- Carries the switchgear in a granulator's control box. It is fitted and partly wired on the bench, then put in through the box's doorway.
- Datum: x from the machine's middle, z from the floor.
- Doorway: x ±143, z 852 to 1,130.
- Fixing: four M6 standoffs, 12 long, pressed through the box's 2 mm rear wall so that they stand 10 out of it, at x ±130, z 872 and 1,104.
- A 35 mm rail is held by two M4 screws at x ±130, z 1,050. A 1.25 kg transformer is held by four M4 at x 47 and 103, z 875 and 955. All gear weighs 2.6 kg.
- Three M6 earth studs at x −68, z 930; x 12, z 885; x 128, z 990. They need bare metal contact.
- Nuts can't be held from behind once the plate is in.
- The machine shakes constantly. 200 a year.

The doorway limits the outline: 282 x 266 goes through with 2 to spare at each side and 6 at top and bottom. The corners are rounded by 4 so they don't scratch the paint on the way in.

I choose galvanised sheet because the earth studs need bare metal. Painted steel would have to be masked or scraped at three places; this needs no finish at all after the laser.

Two millimetres carries 2.6 kg on four standoffs, and it is thick enough for pressed-in fasteners. So the six M4 nuts and three earth studs are pressed into the plate, and every screw can be turned from the front. The nuts stand 2 mm out behind, well within the 10 mm gap. The four fixing holes are 6.6, which lets the plate find its standoffs.

The model, in OpenSCAD:

```openscad
// Mounting plate.

$fn = 96;

CLEAR_M6 = 6.6;
SHEET = 2;
DOORWAY_X = 143;
BOX_Y = -283;
STANDOFF_L = 12;
PANEL_X = DOORWAY_X - 2;
PANEL_Z = [858, 1124];
PANEL_Y = BOX_Y - STANDOFF_L - SHEET;
PANEL_SCREWS = [for (x = [-130, 130], z = [872, 1104]) [x, z]];
DIN_Z = 1050;
DIN_SCREW_X = [-130, 130];
TRANSFORMER = [75, 915];
EARTH_HOLES = [[-68, 930], [12, 885], [128, 990]];
TRANSFORMER_SCREWS = [for (x = [-28, 28], z = [-40, 40]) TRANSFORMER + [x, z]];
GEAR_SCREWS = concat([for (x = DIN_SCREW_X) [x, DIN_Z]], TRANSFORMER_SCREWS);
GEAR_NUT_HOLE = 5.4;  // M4 clinch nuts

module rect(u0, u1, v0, v1, radius) {
    offset(r = radius)
        offset(delta = -radius)
            translate([u0, v0])
                square([u1 - u0, v1 - v0]);
}

module discs(d, centres) {
    for (c = centres)
        translate(c)
            circle(d = d);
}

// The plate is drawn in (x, z) and extruded along y.
translate([0, PANEL_Y + SHEET, 0])
    rotate([90, 0, 0])
        linear_extrude(height = SHEET)
            difference() {
                rect(-PANEL_X, PANEL_X, PANEL_Z[0], PANEL_Z[1], 4);
                discs(CLEAR_M6, PANEL_SCREWS);
                discs(GEAR_NUT_HOLE, GEAR_SCREWS);
                discs(6, EARTH_HOLES);
            }
```
